Needed: 1,200 a year of the bracket that carries a screw actuator at the side of a slide's moving platform. Datum: centre of the fixed body's underside, x along the travel of ±6.5 mm, z up.
- Platform side: face y −20, above z 6; threads for M2 screws at x −10.8 and 2.8, and a 2.05 mm hole for a 2 mm thrust pin at x −4, all at z 12.1.
- Actuator: a plain 9.5 mm shank along x at y −33.8, z 8. Its shoulder seats at x 17 and a ring nut draws it up; the grip is about 8 mm long. It must come out for exchange and be held without shake.
- Thrust is 30 N along +x in use, 370 N if the knob is forced.
- The fixed body's side, also at y −20, passes below z 5.2.
- A fixed block passes too: a bar out to y −25, up to z 5.4 and x −0.3, and an arm beyond y −29.6 between x −20 and −14.4.

The holder must reach 13.8 mm out from the platform, stay stiff and pass a fixed block. It is an L milled from aged 17-4PH bar, strong enough for the forced 370 N and needing no heat treatment after the bore is reamed.

The bar along the platform is 5 mm thick and lies above z 9.8, so it passes over the block's bar with 4.4 mm to spare. The arm is 8 mm thick, and at the inner end of travel it stays 2.8 mm from that bar.

The bore is 9.53 mm. A 0.8 mm slit runs from it to the platform side, and an M2.5 screw across the slit closes it. The 1.1 mm wall beyond the bore is the hinge. The lower jaw is cut back 0.8 mm from y −20, which frees it to close and clears the fixed body.

A pressed 2 mm pin between the two screws takes the thrust, at 118 MPa of shear.

The part in build123d (millimetres):

```python
"""Actuator holder. Rides on the platform; a screw across the slit squeezes the shank."""

from build123d import *

CLEAR = {2: 2.4, 2.5: 2.9, 4: 4.5}
SINK = {2: (4.4, 2.2), 2.5: (5, 2.7), 4: (7.5, 4.1)}  # counterbores: diameter, depth
SIDE = 40
HALF = SIDE / 2
AXIS_Y, AXIS_Z = -33.8, 8
BAR_T = 5
HOLDER_X, ARM_X, ARM_TIP, ARM_H = -14.5, (9, 17), -39.7, 12.7
ARM_TOP, ARM_BOTTOM = AXIS_Z + ARM_H / 2, AXIS_Z - ARM_H / 2
HOLDER_BAR_Z, JAW_RELIEF, SLIT_W, TIP_CHAMFER = 9.8, 0.8, 0.8, 1
HOLDER_FILLET = 3.2  # under the bar
HOLDER_BORE = 9.53  # for a 3/8 inch micrometer shank
CLAMP_AT = (13, -24.2)
HOLDER_SCREWS = [(-10.8, 12.1), (2.8, 12.1)]
PUSH_SCREWS = [(-11.2, 3.3), (-2.8, 3.3)]
PIN_D = 2
PIN_L = 5
HOLDER_PIN, PUSH_PIN = [((a[0] + b[0]) / 2, -HALF, a[1]) for a, b in (HOLDER_SCREWS, PUSH_SCREWS)]


def facing(point, way):
    return Plane(origin=point, z_dir=way).location


RIGHT = (1, 0, 0)
BACK = (0, 1, 0)
UP = (0, 0, 1)
HANGING = (Align.CENTER, Align.CENTER, Align.MAX)


def block(x, y, z, mode=Mode.ADD):
    with Locations((x[0], y[0], z[0])):
        Box(x[1] - x[0], y[1] - y[0], z[1] - z[0], align=Align.MIN, mode=mode)


def drill(points, way, d, depth):
    with Locations(*[facing(p, way) for p in points]):
        Cylinder(d / 2, depth, align=HANGING, mode=Mode.SUBTRACT)


def counterbore(points, d, depth):
    drill(points, UP, CLEAR[d], depth)
    drill(points, UP, *SINK[d])


def pin_seat(point):
    drill([point], BACK, PIN_D, PIN_L / 2)
    drill([point], BACK, PIN_D - 0.2, PIN_L / 2 + 1)


with BuildPart() as p:
    with BuildSketch(Plane.XZ.offset(HALF)) as root:
        Polygon((HOLDER_X, ARM_TOP), (HOLDER_X, HOLDER_BAR_Z), (ARM_X[0], HOLDER_BAR_Z),
                (ARM_X[0], ARM_BOTTOM), (ARM_X[1], ARM_BOTTOM), (ARM_X[1], ARM_TOP), align=None)
        fillet(root.vertices().sort_by_distance((ARM_X[0], HOLDER_BAR_Z))[0], HOLDER_FILLET)
    extrude(amount=BAR_T)
    block(ARM_X, (ARM_TIP, -HALF), (ARM_BOTTOM, ARM_TOP))
    chamfer(p.edges().filter_by(Axis.X).group_by(Axis.Y)[0], TIP_CHAMFER)
    block((0, HALF), (-HALF - JAW_RELIEF, -HALF), (0, HOLDER_BAR_Z), Mode.SUBTRACT)
    block((0, HALF), (AXIS_Y, -HALF), (AXIS_Z - SLIT_W / 2, AXIS_Z + SLIT_W / 2), Mode.SUBTRACT)
    drill([(ARM_X[1], AXIS_Y, AXIS_Z)], RIGHT, HOLDER_BORE, ARM_X[1] - ARM_X[0])
    counterbore([(*CLAMP_AT, ARM_TOP)], 2.5, ARM_H / 2)
    drill([(*CLAMP_AT, ARM_TOP)], UP, 2.5, ARM_H)
    drill([(x, -HALF, z) for x, z in HOLDER_SCREWS], BACK, CLEAR[2], BAR_T)
    pin_seat(HOLDER_PIN)

result = p.part
```
